- Closes an opening in the rear rim of an indoor robot and presents its charging contacts, power switch and charge socket.
- Datum: robot axis and floor; x is across.
- Rim skin to continue: radius 266 mm at 25 mm height, 270 mm at 77 mm.
- Opening: foot at 33.8 mm height, 160.4 mm wide there, sides spreading 2° each. A hatch hem lies above at 77.2 mm.
- Two contact bars, 56 × 10 mm, at heights 48 and 64 mm, backs 264 mm from the axis. Each is clamped through sleeves, 6 mm across and 2.5 mm long, at x ±22.
- Rocker switch (cut-out 19.2 × 12.9 mm) and M8 socket at x 57 mm to either side, height 56 mm; both must sit recessed.
- Support behind: face at 251.5 mm, M4 threads at x ±39, height 56 mm.
- Carries parts at 29.4 V, 5 A.
- 3,000 a year.

Live charging parts sit in this panel, so it is moulded in flame-retardant PC-ABS. The wall is 2.5 mm, wells included but for the floor under the contacts, and about 3 mm between them.

The contacts need to be near the skin and the switch well behind it, so there are three wells. A shallow one, 60 × 31 mm, has its floor at 264 mm and keeps the bars just inside the skin. Two deeper ones, 38 × 24 mm, have floors at 254 mm. Their backs land on the support at 251.5 mm, and the M4 screws pass through 4.5 mm holes in the same floors.

The contacts' holes are 6.2 mm, so the sleeves pass through, to keep the electrical joint from squeezing the plastic. A floor of 2.5 mm, as thick as the sleeves are long, could stand 0.2 mm proud of them and take the clamping force itself, since floor and sleeves may each be 0.1 mm out. So the shallow well's floor is thinned from behind to 2.3 ± 0.1 mm. At worst it is flush with the sleeves; the bars have 0.2 mm of play, and at most 0.4 mm. The wells open outward with 1.5° of draft, and their inside corners are rounded 1.3 mm. The edges stand about 0.4 mm from the opening. The top stops at 76.2 mm, 1 mm under the hatch, which leaves room for the gate's mark.

The part in CadQuery (millimetres):

```python
"""Dock panel, drawn about the robot's axis with z from the floor. Its outside faces -y (FRONT) here; in the robot it is turned half round, to the rear."""

from math import radians, tan
import cadquery as cq

THIN_WALL = 2.5
SEAM = 0.2  # each cover stands back this far from a seam
CORNER_R = 1.3
BASE_R = 270
RIM_Z = 25
RIM_FOOT_R = 266
SKIRT_Z = 77
CLEAR = {2: 2.4, 3: 3.4, 3.5: 4, 4: 4.5, 5: 5.5, 6: 6.6}  # clearance holes, ISO 273 medium
DOCK_W, DOCK_FOOT, DOCK_Z, DOCK_Y = 160, 34, 56, 254
DOCK_SCREW_X, DOCK_SWITCH_X = 39, 57
DOCK_TOP = SKIRT_Z - 0.8  # room for the vestiges of its gate and the hatch's
SWITCH_WELL, SWITCH_WELL_X = (38, 24), 52.5
CONTACT_WELL, CONTACT_Y = (60, 31), 264  # the contacts stand ahead of switch and socket
CONTACT_PITCH = 16
CONTACT_HOLES = 44
CONTACT_SLEEVE = (3.2, 6, THIN_WALL)
CONTACT_FLOOR = 2.3  # +-0.1; thinner than the sleeves are long, so that they take the clamping force
UP = (0, 0, 1)
FRONT = (0, -1, 0)


def facing(origin, way):
    """A workplane whose z axis points that way; its x axis is the robot's."""
    return cq.Workplane(cq.Plane(origin, (1, 0, 0), way))


def pad(origin, way, width, height, radius, length, draft=1.5):
    """A rib or pocket that widens from its origin by the draft."""
    more = length * tan(radians(draft))
    near = cq.Sketch().rect(width, height)
    far = cq.Sketch().rect(width + 2 * more, height + 2 * more)
    if radius:
        near = near.vertices().fillet(radius)
        far = far.vertices().fillet(radius + more)
    return facing(origin, way).placeSketch(near, far.moved(cq.Location(cq.Vector(0, 0, length)))).loft(ruled=True)


def bowl(inset=0, top=SKIRT_Z + 1):
    """The rim's outside, inset from the skin."""
    radius = RIM_FOOT_R + (BASE_R - RIM_FOOT_R) * (top - RIM_Z) / (SKIRT_Z - RIM_Z)
    return (
        cq.Workplane("XZ")
        .polyline([(0, RIM_Z + inset), (RIM_FOOT_R - inset, RIM_Z + inset), (radius - inset, top), (0, top)])
        .close()
        .revolve(360, (0, 0, 0), (0, 1, 0))
    )


def dock_notch(side, grow):
    return pad((0, side * BASE_R, DOCK_FOOT - grow), UP, DOCK_W + 2 * grow, 60, 0, 50, 2)


def dock_wells(grow=0):
    wells = [(0, CONTACT_Y, CONTACT_WELL), (-SWITCH_WELL_X, DOCK_Y, SWITCH_WELL), (SWITCH_WELL_X, DOCK_Y, SWITCH_WELL)]
    pockets = [pad((x, grow - y, DOCK_Z), FRONT, width + 2 * grow, height + 2 * grow, 4 + grow, 25) for x, y, (width, height) in wells]
    return [pocket.faces(">Y").edges().fillet(CORNER_R) for pocket in pockets]


hollow = bowl(THIN_WALL)
shallow, *deep = dock_wells(THIN_WALL)
for well in deep:
    hollow = hollow.cut(well)
skin = hollow.faces("%CONE").filter(lambda f: len(f.innerWires()) > 0).val()
mouths = [edge for wire in skin.innerWires() for edge in wire.Edges()]
hollow = hollow.newObject(mouths).fillet(CORNER_R)
hollow = hollow.cut(shallow.translate((0, CONTACT_FLOOR - THIN_WALL, 0)))  # thins the contacts' floor from behind

panel = bowl(0, DOCK_TOP).intersect(dock_notch(-1, -SEAM))
for well in dock_wells():
    panel = panel.cut(well)
panel = panel.cut(hollow)

holes = (
    facing((0, 10 - DOCK_Y, DOCK_Z), FRONT)
    .rarray(CONTACT_HOLES, CONTACT_PITCH, 2, 2)
    .circle(CONTACT_SLEEVE[1] / 2 + 0.1)
    .pushPoints([(-DOCK_SCREW_X, 0), (DOCK_SCREW_X, 0)])
    .circle(CLEAR[4] / 2)
    .pushPoints([(-DOCK_SWITCH_X, 0)])
    .rect(19.2, 12.9)  # cut-out of a 21 x 15 rocker switch
    .pushPoints([(DOCK_SWITCH_X, 0)])
    .circle(4.1)  # M8 charge socket
    .extrude(30)
)

result = panel.cut(holes)
```
